A soft skin gives the palm of a prosthetic hand its grip. It is fitted by hand, from outside, once the palm's hard shells are on. Heights are above the wrist; x points to the little finger, y to the palm.

- Palm skin, smooth ovals (x; y): height 3, ±23.7; -23.2 to 22.8. Height 27, -38 to 38.4; -22.6 to 16. Height 67, -40.6 to 42.4; -21.3 to 13.
- Hard shells below are rebated 1.0 mm: all round up to 11; then forward of y = -12, rising to y = -1 at 65. The top edge falls from 68.5 (thumb side) to 60.5.
- Shell wall 1.4 mm with 4 mm holes, flared outward. Along y at (x, height) (-26, 63.8), (-13, 63.5), (0, 62.6), (12.5, 61.4), (27, 59.2). Along x, both sides, at (y, height) (-7.5, 25), (-7.5, 36), (-6.6, 47), (-3.8, 55.5).
- Thumb bellows: oval 38.6 x 44 mm centred at (-19.2, 19, 25.8), facing the palm, turned 16° to the thumb; bonded inside over 3 mm.
- 2,000 a year.

Silicone grips, stands sweat and stretches enough to be peeled off a moulding core and pulled over the palm. It is pressed between two halves round that core.

The wall is 1.0 mm, which fills the rebate and leaves the surface flush with the hard shells. At the ball of the thumb the skin leaves the palm and swells into a free-standing mound that ends in the bellows' oval. With no shell behind it there, the wall is 1.3 mm.

Thirteen studs hold the edges, one for each hole. A stud is 4 mm thick with a 4.7 mm barb and a nose tapering to 3.2 mm, so it finds the flared hole and snaps behind the wall. It stands only 3.1 mm out of the skin. Being wider than long, it does not buckle when a thumb pushes it home from outside.

Ten round ribs cross the palm, about 1.1 mm proud and 4 to 4.5 mm apart. They fall toward the little finger and wrap round that edge.

The model, in build123d:

```python
"""Glove. Its z starts 28 mm below the wrist: a height above the wrist is z - WRIST_TOP."""

import math
from functools import cache
from build123d import *

DRAFT = 1.5
WRIST_TOP = 28
PALM = [(26, -23.2, 23.2, -23.2, 23.2, 0, 2, 2), (31, -23.7, 23.7, -23.2, 22.8, 0, 2, 2), (38, -30.5, 30.3, -23, 20, 0, 2.5, 2.3),
        (45, -35.8, 35.6, -22.8, 17.5, 0, 3.2, 2.8), (55, -38, 38.4, -22.6, 16, 0, 3.8, 3.2), (75, -39.7, 41, -22, 14.5, 0, 3.8, 3.5),
        (95, -40.6, 42.4, -21.3, 13, 0, 3.8, 3.6), (110, -40.6, 42.4, -20, 12.5, 0, 3.8, 3.6), (127, -40.2, 42, -17.3, 12, 0, 3.8, 3.6)]
GLOVE_WALL, SHELL_DEPTH = 1.0, 2.4  # depths under the skin: the glove's inside, the shells' inside
GLOVE_SEAM = [(30, 20), (-30, 20), (-30, 39), (-12, 39, 7), (-11.5, 80, 25), (-1, 93, 3), (-1, 105), (30, 105)]
GLOVE_EDGE = [(-46, 96.5), (-20, 96.5), (5, 95), (25, 92.3), (46, 88.5)]
GRIP_RIBS = [(90.8, -35), (86.8, -35), (82.5, -9), (78.3, 0), (74, 6), (69.5, 10), (65.2, 12.5), (60.8, 15), (56.3, 17.5), (51.8, 19.5)]
GRIP_RIB_R, GRIP_RIB_FALL = 1.25, 7.5
PALM_STUDS, SIDE_STUDS = [(-26, 91.8), (-13, 91.5), (0, 90.6), (12.5, 89.4), (27, 87.2)], [(-7.5, 53), (-7.5, 64), (-6.6, 75), (-3.8, 83.5)]
STUD_D = 4
STUD_BARB = 0.35
STUD_NOSE = (3.2, 1.6)
BELLOWS_AXIS, FOLD_FULLNESS = (-46, 11.3, 53.8), 2.15
FOLDS = [(16, 8.6, 47.2, 22), (24, 17.5, 44.5, 16.7), (31.5, 7.4, 47.8, 23.8), (39.5, 15, 43.4, 17.1), (47.5, 6.5, 47, 23.8), (55.5, 11, 41, 20.5), (63.5, 5.5, 44.4, 22.8)]
MOUND_WALL = 1.3
MOUND = [((-16.5, 2, 55), 15, 16), ((-18.2, 10.5, 54.5), 19, 22.5)]


def polar(radius, angle):
    return radius * math.cos(math.radians(angle)), radius * math.sin(math.radians(angle))


def plus(a, b):
    return tuple(p + q for p, q in zip(a, b))


CUT, KEEP = Mode.SUBTRACT, Mode.INTERSECT


def outline(plane, corners):
    """A polygon; a corner's third number rounds it."""
    with BuildSketch(plane) as sketch:
        with BuildLine():
            Polyline(*[corner[:2] for corner in corners], close=True)
        make_face()
        for u, v, radius in (corner for corner in corners if len(corner) == 3):
            fillet(sketch.vertices().sort_by_distance((u, v, 0))[0], radius)
    return sketch.sketch


def curved(plane, curve, corners):
    """A spline through curve, closed by straight lines over the corners."""
    with BuildSketch(plane) as sketch:
        with BuildLine():
            Spline(*curve)
            Polyline(curve[-1], *corners, curve[0])
        make_face()
    return sketch.sketch


def wide(sketch, width=120, mode=Mode.ADD):
    """Extrudes a sketch to both sides of its plane."""
    extrude(sketch, width / 2, both=True, mode=mode)


def turned(profile):
    revolve(outline(Plane.XZ, profile), Axis.Z)


def row_at(rows, share):
    """The row at a share of the way along, on curves that pass through the given rows and never overshoot them."""
    steps = [math.hypot(b[0] - a[0], max(abs(v - u) for u, v in zip(a[1:5], b[1:5]))) for a, b in zip(rows, rows[1:])]
    rates = [[(v - u) / step for u, v in zip(a, b)] for a, b, step in zip(rows, rows[1:], steps)]
    slopes = [rates[0], *([2 * p * q / (p + q) if p * q > 0 else 0 for p, q in zip(a, b)] for a, b in zip(rates, rates[1:])), rates[-1]]
    run, k = share * sum(steps), 0
    while k < len(steps) - 1 and run > steps[k]:
        run, k = run - steps[k], k + 1
    t, step = run / steps[k], steps[k]
    return [(1 + 2 * t) * (1 - t) ** 2 * a + t * (1 - t) ** 2 * step * p + t * t * (3 - 2 * t) * b + t * t * (t - 1) * step * q
            for a, b, p, q in zip(rows[k], rows[k + 1], slopes[k], slopes[k + 1])]


def halving(too_low, low, high):
    for _ in range(30):
        middle = (low + high) / 2
        low, high = (middle, high) if too_low(middle) else (low, middle)
    return low


def on_row(row, angle):
    """The point of a row's outline at an angle from +x toward the palm. Both halves lean in from the widest line, for draft."""
    z, x0, x1, y0, y1, widest, back, palm = row
    u, v = polar(1, angle)
    depth, power = (y1 - widest, palm) if v > 0 else (widest - y0, back)
    reach = (abs(u) ** power + abs(v) ** power) ** (-1 / power)
    half = (x1 - x0) / 2 - abs(v) * reach * depth * math.tan(math.radians(DRAFT))
    return Vector((x0 + x1) / 2 + half * reach * u, widest + depth * reach * v, z)


def level(rows, z):
    return row_at(rows, halving(lambda share: row_at(rows, share)[0] < z, 0, 1))


def angle_of(row, x):
    return halving(lambda angle: on_row(row, angle).X > x, 0, 180)


def hoop(row, count=14):
    """A row's outline, as two splines that meet without a crease."""
    step = 180 / count
    return Wire([Edge.make_spline([on_row(row, start + step * k) for k in range(count + 1)],
                                  [(on_row(row, end + 0.5) - on_row(row, end - 0.5)) * step for end in (start, start + 180)],
                                  parameters=list(range(count + 1)), scale=False) for start in (90 + step / 2, 270 + step / 2)])


def skin(rows, depth=0.0, sections=18):
    """The smooth solid through rows, or the one that lies a depth under it."""
    hoops = []
    for k in range(sections):
        share = k / (sections - 1)
        row, before, after = (row_at(rows, s) for s in (share, max(share - 0.02, 0), min(share + 0.02, 1)))
        for i, inward in zip(range(1, 5), (1, -1, 1, -1)):
            row[i] += inward * depth * math.hypot(1, (after[i] - before[i]) / (after[0] - before[0]))
        hoops.append(hoop(row))
    return Solid.make_loft(hoops)


@cache
def palm_skin(depth=0.0):
    return skin(PALM, depth, sections=24)


def oval(plane, half_width, half_height, depth=0.0, fullness=2):
    """Points round an oval."""
    a, b = half_width - depth, half_height - depth
    return [plane.from_local_coords(on_row((0, -a, a, -b, b, 0, fullness, fullness), 20 + 10 * k)) for k in range(36)]


def fold(sizes, depths=(0, 0, 0), shift=0.0):
    angle, near, far, half_height = plus(sizes, (0, depths[0], -depths[1], -depths[2]))
    out = Vector(*polar(1, angle))
    return oval(Plane(Vector(BELLOWS_AXIS) + out * (near + far) / 2, x_dir=-out, z_dir=(-out.Y, out.X, 0)).offset(shift), (far - near) / 2, half_height, fullness=FOLD_FULLNESS)


def rails(ovals, spacing=None):
    return [Edge.make_spline(list(points), parameters=spacing or list(range(len(points)))) for points in zip(*ovals)]


def duct(ovals, spacing=None):
    """The solid through ovals whose planes turn: a skin over lengthwise splines, and two end faces."""
    wires = [Wire([rail]) for rail in rails(ovals, spacing)]
    side = Shell.make_loft(wires + wires[:1])
    return Solid(Shell([*side.faces(), *(Face(Wire([edge])) for edge in side.edges() if (edge @ 0 - edge @ 1).length < 0.01)]))


@cache
def glove_zone():
    """The part of the palm that the glove covers."""
    with BuildPart() as zone:
        wide(outline(Plane.YZ, GLOVE_SEAM))
        wide(curved(Plane.XZ, GLOVE_EDGE, [(46, 10), (-46, 10)]), mode=KEEP)
    return zone.part


def on_skin(depth, at, outward):
    """The plane that touches the skin where a line leaves it."""
    point, normal = max(palm_skin(depth).find_intersection_points(Axis(at, outward)), key=lambda hit: hit[0].dot(Vector(outward)))
    return Plane(point, z_dir=normal * normal.dot(Vector(outward)))


PALM_STUD_LINES = [((x, 0, z), (0, 1, 0)) for x, z in PALM_STUDS]
SIDE_STUD_LINES = [((0, y, z), (side, 0, 0)) for y, z in SIDE_STUDS for side in (1, -1)]


def mound_ovals(depth=0.0):
    """The ball of the thumb, from inside the palm to the first fold."""
    return [*(oval(Plane(at, x_dir=(-1, 0, 0), z_dir=(0, 1, 0)), a, b, depth) for at, a, b in MOUND), fold(FOLDS[0], [depth] * 3)]


def mound(depth=0.0):
    return duct(mound_ovals(depth))


def grip_rib(height, inner_x):
    """A round bead that lies half in the glove, and sinks into it at both ends."""
    first, last, count = angle_of(level(PALM, height), inner_x - 3), -25, 24
    points = []
    for k in range(count + 1):
        angle = first + (last - first) * k / count
        share = (on_row(level(PALM, height), angle).X + 35) / 77
        points.append(on_row(level(PALM, height + GRIP_RIB_FALL * (0.2 - share ** 2)), angle))
    path, hoops = Edge.make_spline(points), []
    count = round(path.length / 2.5)
    for k in range(count + 1):
        way = path % (k / count)
        outward = Vector(-way.Y, way.X, 0).normalized()
        sunk = GRIP_RIB_R * {0: 1.3, 1: 0.3}.get(min(k, count - k), 0.1)
        hoops.append(Wire.make_circle(GRIP_RIB_R, Plane(path @ (k / count) - outward * sunk, x_dir=-outward, z_dir=way)))
    return Solid.make_loft(hoops)


@cache
def glove_outside():
    with BuildPart() as outside:
        add(palm_skin())
        add(mound())
        add([grip_rib(*rib) for rib in GRIP_RIBS])
    return outside.part


def glove_studs():
    """Wider than long, so that a thumb pushes them in through the skin; each barb lies square to its wall."""
    r, (tip, length) = STUD_D / 2, STUD_NOSE
    with BuildPart() as stem:
        turned([(0, -0.55), (r, -0.55), (r, SHELL_DEPTH - GLOVE_WALL / 2), (0, SHELL_DEPTH - GLOVE_WALL / 2)])
    with BuildPart() as nose:
        turned([(0, -0.1 - length), (tip / 2, -0.1 - length), (r + STUD_BARB, -0.5), (r + STUD_BARB, -0.1), (0, -0.1)])
    walls = [(on_skin(SHELL_DEPTH, at, outward), outward) for at, outward in PALM_STUD_LINES + SIDE_STUD_LINES]
    return [Plane(wall.origin, z_dir=outward) * stem.part + wall * nose.part for wall, outward in walls]


with BuildPart() as glove:
    add(glove_outside())
    add(glove_zone(), mode=KEEP)
    split(bisect_by=Plane.XY.offset(WRIST_TOP + 0.1), keep=Keep.TOP)
    add(palm_skin(GLOVE_WALL), mode=CUT)
    add(mound(MOUND_WALL), mode=CUT)
    add(glove_studs())

result = glove.part
```
